- Closes a bench instrument's frame above its mains supply and circuit boards, and carries the top cover.
- Datum: the frame's top plane, at the centre line (x) and front face (y).
- Side frames: 10 mm edges, outer faces at x ±250; M4 threads at x ±245, y 131 and 461. Each has a large opening from y 57 to 535, starting 60 mm down. Under the panel flanges their top edges lie 6 mm down, which leaves 4 mm slots at y 2 to 62 and 530 to 590.
- Side covers: inside faces at x ±265. On each, two 18 mm bosses reach the frame 34 mm down, at y 66 and 526.
- The covers' upright corners: 41 mm radius inside, centred at x ±224, y 26 and 566.
- Front and rear panel flanges: in this plane, y 0 to 60 and 532 to 592, with M4 nuts at x ±180, y 46 and 546.
- Cover: 1.1 kg, underside at 17 mm, on twelve bosses 15 mm tall at x 0 and ±180, y 46, 211, 381 and 546. Four take screws into those nuts.
- The front shell's inside is 16.2 mm up at the front edge.
- Spills through the cover's seams must leave outside the side frames. Shut the gap under the cover at front and rear.
- Protective earth inside, at x 215, y 481.
- 150 a year.

Spilt liquid must not reach the electronics below, so the roof is a shallow tray that is open only at its sides. It is DC01 steel, laser-cut, bent and powder coated.

- **Sheet:** 2 mm fills the space between the frame and the 15 mm bosses, whose cover lies 17 mm up.
- **Lips:** the front and rear edges turn up 15.5 mm. They keep a spill off the panels and shut the gap, leaving 0.7 mm under the front shell and 1.5 mm under the cover.
- **Sides:** flat sides, flush with the frames' outer faces, would have no drip edge: liquid could get in at the slots under the panel flanges, or cling to the frames, run down 60 mm and get in at their openings, above the mains supply. So each side runs on past the frame from y 6 to 586 and turns down to 18 mm below the frame's top, with its outer face at x ±257; that leaves 5 mm to the frame, 8 mm to the side cover and 2.4 mm to the covers' rounded corners. Above each side cover boss the lower edge is cut to a peak 28 mm wide and 12 mm high, so that drops fall beside the boss and are not led back to the frame. A bead of sealant, laid after coating, dams the 6 mm left at each end of the lips and runs on along the side's end to its bend.
- **Holes:** eight of 4.5 mm pass M4 screws. Four go into the side frames; the other four let the cover's screws clamp the roof to the panel flanges.
- **Earth:** a 4 mm hole takes a pressed-in M4 stud that points down, so the wire stays inside. The powder is masked there.

The part in OpenSCAD (millimetres):

```openscad
// Roof. Carries the top cover, shuts the gap under it, and sheds spills over its turned-down sides.
// Drawn where it stands in the instrument: the brief's datum lies at y = 19, z = 894.

$fn = 96;

WIDTH = 538;
HEIGHT = 915;
DEPTH = 630;
WALL = 4;
BOSS_H = 15;
SHEET = 2;
FRAME_T = 10;
// inner faces of the front and rear panels
FRONT = WALL + BOSS_H + SHEET;
REAR = DEPTH - WALL - BOSS_H - SHEET;
FRAME_X = WIDTH / 2 - WALL - BOSS_H;
FRAME_TOP = HEIGHT - WALL - BOSS_H - SHEET;
MIDDLE = DEPTH / 2;
FRAME_MID = FRAME_X - FRAME_T / 2;
TOP_BOSSES = [for (x = [-180, 180], v = [-250, 250]) [x, MIDDLE + v]];
ROOF_LIP = 15.5;
ROOF_BOLTS = [150, 480];
ROOF_STUD = [215, 500];
SIDE_X = 257;  // outer face of the turned-down sides
SIDE_LOW = FRAME_TOP - 18;
SIDE_END = 6;  // from the lips' outer faces; sealant dams this length
SIDE_BOSSES = [for (v = [-230, 230]) MIDDLE + v];  // the side covers' upper bosses, along y
PEAK = [28, 12];  // width and height of the cut above each of them
CLEAR_4 = 4.5;  // clearance hole for M4
ROOF_SCREWS = [for (x = [-FRAME_MID, FRAME_MID], y = ROOF_BOLTS) [x, y]];

BEND = 2 * SHEET;  // outer bend radius
eps = 0.01;

// Holes through the sheet, at (x, y) points
module drill(points, d) {
    for (p = points)
        translate([p[0], p[1], FRAME_TOP - eps])
            cylinder(d = d, h = SHEET + 2 * eps);
}

// Area inside the folded sheet's outer face, shrunk by inset, in (y, z)
module trough(inset, top) {
    hull() {
        for (y = [FRONT - SHEET + BEND, REAR + SHEET - BEND])
            translate([y, FRAME_TOP + BEND])
                circle(r = BEND - inset);
        translate([FRONT - SHEET + inset, FRAME_TOP + BEND])
            square([REAR - FRONT + 2 * (SHEET - inset), top - FRAME_TOP - BEND]);
    }
}

// Sheet with a lip turned up at the front and the rear
module folded() {
    rotate([90, 0, 90])
        linear_extrude(height = 2 * FRAME_X, center = true)
            difference() {
                trough(0, FRAME_TOP + ROOF_LIP);
                trough(SHEET, FRAME_TOP + ROOF_LIP + eps);
            }
}

// Area under the turned-down sides' outer face, shrunk by inset, in (x, z)
module hood(inset, low) {
    hull() {
        for (x = [BEND - SIDE_X, SIDE_X - BEND])
            translate([x, FRAME_TOP + SHEET - BEND])
                circle(r = BEND - inset);
        translate([inset - SIDE_X, low])
            square([2 * (SIDE_X - inset), FRAME_TOP + SHEET - BEND - low]);
    }
}

// Sheet that runs on past both side frames and turns down, with peaks that keep drops off the bosses
module sides() {
    difference() {
        translate([0, REAR + SHEET - SIDE_END, 0])
            rotate([90, 0, 0])
                linear_extrude(height = REAR - FRONT + 2 * (SHEET - SIDE_END))
                    difference() {
                        hood(0, SIDE_LOW);
                        hood(SHEET, SIDE_LOW - eps);
                    }
        for (y = SIDE_BOSSES)
            translate([0, y, SIDE_LOW])
                rotate([90, 0, 90])
                    linear_extrude(height = 2 * (SIDE_X + eps), center = true)
                        polygon([[-PEAK[0] / 2, -eps], [PEAK[0] / 2, -eps], [0, PEAK[1]]]);
    }
}

difference() {
    union() {
        folded();
        sides();
    }
    drill(concat(TOP_BOSSES, ROOF_SCREWS), CLEAR_4);
    drill([ROOF_STUD], 4);
}
```
